A vise's moving jaw hangs on a round ram, and this part stops the ram from rolling while letting it slide lengthwise in grease. Measured up from the underside of the vise body, the ram's axis lies at 52 mm; the ram is 49.9 mm in diameter, with a groove 10 mm wide and 4 mm deep along its underside, and the body has a round-ended slot, 10 mm wide and 28 mm long, from that underside up into the ram's 50 mm bore. An M5 hole, threaded 9 mm deep, is tapped into the underside 21 mm behind the slot's centre, there are 33 mm of free height below, the screw's drag twists the ram with up to 43 N m, and 4,000 are needed a year.

Forty-three newton metres at a radius of about 23 mm make 1,900 N on one flank. The blade has 18 mm of straight flank and reaches 2.8 mm past the groove's edge, so the pressure is about 37 MPa. Plain C45, milled from flat bar, takes that without hardening.

The blade is 9.9 mm wide, 0.1 mm less than slot and groove, so the ram slides but barely rolls. Its ends are round like the slot, which a single cutter can mill.

Height matters: too tall, and the key would lift the ram. A tab 4.5 mm thick, in one piece with the blade, bears on the body's underside, and the blade rises 30.4 mm from there. It ends 0.65 mm short of the groove's floor. The tab runs 13 mm past the blade to take the M5 screw, which only holds the key up; the slot's walls carry the side load.

The model, in OpenSCAD:

```openscad
// Key. A blade along y. Its tab bears on the body's underside at z = 0, and so sets its height.

$fn = 96;

SCREW_HOLE = 5.5;  // clearance for ISO 4762, M5
GROOVE_W = 10;
KEY_L = 28;
KEY_H = 30.4;
KEY_PLAY = 0.1;
TAB_L = 13;
TAB_T = 4.5;
KEY_SCREW = -21;  // its tab is screwed to the body's underside

width = GROOVE_W - KEY_PLAY;
eps = 0.01;

// A slot along y, from the key's front end back over the given length
module slot(length) {
    front = (KEY_L - KEY_PLAY - width) / 2;
    hull()
        for (y = [front, front - (length - width)])
            translate([0, y]) circle(d = width);
}

// The blade runs down through the tab
module key() {
    translate([0, 0, -TAB_T])
        linear_extrude(TAB_T + KEY_H)
            slot(KEY_L - KEY_PLAY);
}

module tab() {
    difference() {
        translate([0, 0, -TAB_T])
            linear_extrude(TAB_T)
                slot(KEY_L - KEY_PLAY + TAB_L);
        translate([0, KEY_SCREW, -TAB_T - eps])
            cylinder(d = SCREW_HOLE, h = TAB_T + 2 * eps);
    }
}

union() {
    key();
    tab();
}
```
